Two magnets hold a crawler's tail down on steel ducts. This part carries them. Distances run from the floor and from the wheel axle.
- Magnets: neodymium blocks 50 × 20 × 10, magnetised through the 10, with opposite poles down. They lie side by side, long way fore and aft, centred 58.5 behind the axle, undersides 12.5 above the floor.
- They pull about 35 N on the duct, and also pull hard at each other during assembly.
- Side plates: non-magnetic, inner faces 45 apart, each with M4 screws 55.5 and 78.5 behind the axle, 25.75 above the floor, that reach 8 in past the inner face.
- A cable plug passes overhead, 30 above the floor. In front of it a block comes down to 29.7, and the crawler's body ends 32.8 behind the axle at a height of 29.
- Damp air. 100 a year.

With opposite poles down, the flux goes out of one magnet through the duct and back into the other, and something must close the loop on top. A mild steel plate does that and is the bracket as well.

It starts as 45 × 8 bright drawn flat bar, so the width between the side plates needs no milling. A seat is milled along each side to leave 6.5 mm of plate and a rib in the middle, 4 wide and 1.5 high. The magnets draw each other against the rib, which locates them while they are being fixed and leaves 0.5 mm to each side plate.

The plate spans 22.5 to 29 above the floor, 1 mm below the plug's limit and 0.7 below the block. M4 threads in its edges, two a side and 9.2 deep, have 1.25 mm of steel above and below. The four screws share only 35 N. Length is 50, as the magnets, which leaves 0.7 to the body in front. Zinc plating keeps rust off.

The part in CadQuery (millimetres):

```python
"""Magnet yoke, the way up it is fitted.

The origin is the middle of the magnets' seat, 58.5 behind the axle and 22.5 above the floor; y runs to the rear, z up.
"""

import cadquery as cq

PITCHES = {2: 0.4, 2.5: 0.45, 3: 0.5, 4: 0.7}  # ISO coarse threads
PILOT_BEYOND = 3  # pitches that a blind hole is drilled past its thread
TAIL_W = 61
CHEEK_T = 8
BLOCK_W = TAIL_W - 2 * CHEEK_T
CHEEK_THREAD = 9.2
MAGNET_L = 50
YOKE_T, YOKE_RIB_W, YOKE_RIB_H, YOKE_SCREWS = 6.5, 4, 1.5, (-3, 20)
UP = (True, True, False)


def tapped(places, d, depth):
    """A blind thread down from each current location, with its pilot."""
    return places.cboreHole(d - PITCHES[d], d, depth, depth + PILOT_BEYOND * PITCHES[d])


def edge(side):
    """The middle of an edge, which faces a side plate (cheek)."""
    return cq.Workplane(cq.Plane(origin=(side * BLOCK_W / 2, 0, YOKE_T / 2), xDir=(0, 1, 0), normal=(side, 0, 0)))


yoke = cq.Workplane("XY").box(BLOCK_W, MAGNET_L, YOKE_T, centered=UP)
rib = cq.Workplane("XY", origin=(0, 0, -YOKE_RIB_H)).box(YOKE_RIB_W, MAGNET_L, YOKE_RIB_H, centered=UP)
yoke = yoke.union(rib)
for side in (1, -1):
    places = yoke.copyWorkplane(edge(side)).pushPoints([(y, 0) for y in YOKE_SCREWS])
    yoke = tapped(places, 4, CHEEK_THREAD)

result = yoke
```
